- Keeps spray and hose water out of a robot joint, between its cast housing and its plastic cap.
- The housing is a round barrel, 118 mm outside and 108 inside. Its end is cut at a slant: 26 mm of height over the 118 mm width.
- The cap's edge is 2.4 mm thick, flush with the barrel's outside. When it is screwed down, 1 mm remains between cap and housing.
- The cap's six M3 screws stand inside the barrel and don't cross the joint.
- The cap is plastic and is held only at those screws, so the seal mustn't push hard.
- It is seen from outside, and should not bulge out.
- 30 a year.

A slanted cut through a round barrel is an ellipse. The slant stretches one axis by √(1 + (26/118)²) = 1.024. So the ring is 120.4 by 117.6 mm outside and 110.6 by 108 inside. A round ring would hang over the edge at one axis or fall short at the other.

The foam is 1.5 mm thick and is squeezed by a third, to 1 mm. Soft foam does this with little force, which suits a cap that could bow between its screws. It must be closed-cell foam: open cells, squeezed only by a third, still let water through. A rubber cord would need a groove in the casting.

The ring covers the housing's wall, about 5 mm wide, and the cap's edge presses on its outer half. Its rim stays about 0.2 mm inside the barrel's outline, so it hardly shows. No screw crosses the joint, so it has no holes. The laser cuts the ellipses from sheet.

CAD program (build123d, mm):

```python
"""Large gasket."""

import math
from types import SimpleNamespace as Sizes
from build123d import *

CUT = Mode.SUBTRACT
LARGE = Sizes(
    name="Large", barrel=118, mouth=59, rear=(-58, -32), cap_top=-66, cap_r=14, chamber=108, blend=3,
    port=104, port_face=76, socket=88, socket_depth=16, port_screw=(5, 20), cable_way=(14, 47, -29),
    reducer=110, seat=22, ring_h=20, ring_pcd=102, ring_screw=(4, 30), flexspline=63.5, wave=(25, 36, 50),
    output=84, output_z=54, output_pcd=74, output_screw=(5, 20), output_thread=14, cup=60, seal=(106, 2.5),
    stator=85, stack=(-13, 5), windings=5.5, air_gap=63, rotor_bore=44,
    front_bearing=(30, 42, 7), front_z=11, preload=(35, 41.5, 2), rear_bearing=(20, 32, 7), rear_z=-16,
    shield_seat=-22, shield_d=104, shield_bore=26, shield_pcd=95, shield_start=60, shield_screw=(4, 16),
    cap_pcd=96, cap_angles=range(30, 360, 60), cap_post=25)
GASKET_T = 1.5
j = LARGE

stretch = math.hypot(1, (j.rear[0] - j.rear[1]) / j.barrel)
with BuildPart() as p:
    with BuildSketch():
        Ellipse(stretch * (j.barrel / 2 - 0.2), j.barrel / 2 - 0.2)
        Ellipse(stretch * j.chamber / 2, j.chamber / 2, mode=CUT)
    extrude(amount=GASKET_T)

result = p.part
```
